A lithium-ion pack of 180 x 100 x 75 mm and 2.8 kg lies flat in a small transport cart. Your part goes under it and keeps it from shifting sideways across its 100 mm width; a separate strap holds it down and at its ends.

The pack must touch only foam. Under it goes a pad 5 mm thick, and along each long side a strip 170 x 22 mm, 3 mm thick, to be squeezed to about 2 mm.

From the pack's middle, the cart's floor has M4 threads at ±100.5 mm along its length. The strap's feet, 40 mm wide, stand on your part there and share those screws; they reach out to ±106 mm. Everything is lowered through a gap 216 mm wide along the pack's length.

The cart brakes at about 1.6 m/s², so the forces are a few newtons. Dry indoor use, 300 a year.

Braking pushes the pack with only 2.8 x 1.6 = 4.5 N, so stiffness for handling decides the sheet, and 1.5 mm DC01 is ample. The part is a channel: laser cut, with two bends, then tumbled and zinc plated.

Inside it is 104 mm wide, which is the pack plus 2 mm of squeezed foam on each side. The lips are 25 mm high over the outside. A 22 mm foam strip can therefore stand slightly above the steel edge, where the pack would otherwise rub as it is lowered in. The lips' upper corners are rounded to 4 mm, and tumbling takes off the burr; a sharp edge is the last thing a lithium pack should meet.

The ends stay open, since the strap closes them. At 212 mm the tray is as long as the strap over its feet and passes the 216 mm gap. Two 4.5 mm holes let the strap's screws through to the floor.

The part in CadQuery (millimetres):

```python
"""Battery tray."""

import cadquery as cq

SHEET = 1.5  # every bend has an inside radius of one thickness
CLEAR = {3: 3.4, 4: 4.5, 5: 5.5, 6: 6.6}
BATTERY = (180, 100, 75)
PAD = (170, 90, 5)
LINER = (170, 46, 5)
PAD_SQUEEZE = 1.5
LIP_PAD, LEG_PAD, SIDE_SQUEEZE = (170, 22, 3), (64, 46, 3), 1  # foam at its sides and ends
STRAP_LONG = 212
STRAP_HOLES = 201
BATTERY_LIP = 25
BATTERY_ROOM = (BATTERY[0] + 2 * (LEG_PAD[2] - SIDE_SQUEEZE), BATTERY[1] + 2 * (LIP_PAD[2] - SIDE_SQUEEZE), BATTERY[2] + PAD[2] + LINER[2] - 2 * PAD_SQUEEZE)  # inside strap and tray


inside = (
    cq.Workplane("XY", origin=(0, 0, SHEET))
    .box(STRAP_LONG, BATTERY_ROOM[1], BATTERY_LIP, centered=(True, True, False))
    .edges("|X and <Z")
    .fillet(SHEET)
)

tray = (
    cq.Workplane("XY")
    .box(STRAP_LONG, BATTERY_ROOM[1] + 2 * SHEET, BATTERY_LIP, centered=(True, True, False))
    .edges("|X and <Z")
    .fillet(2 * SHEET)
    .cut(inside)
    .edges("|Y and >Z")
    .fillet(4)
    .faces("<Z")
    .workplane(origin=(0, 0, 0))
    .rarray(STRAP_HOLES, 1, 2, 1)
    .hole(CLEAR[4])
)

result = tray
```
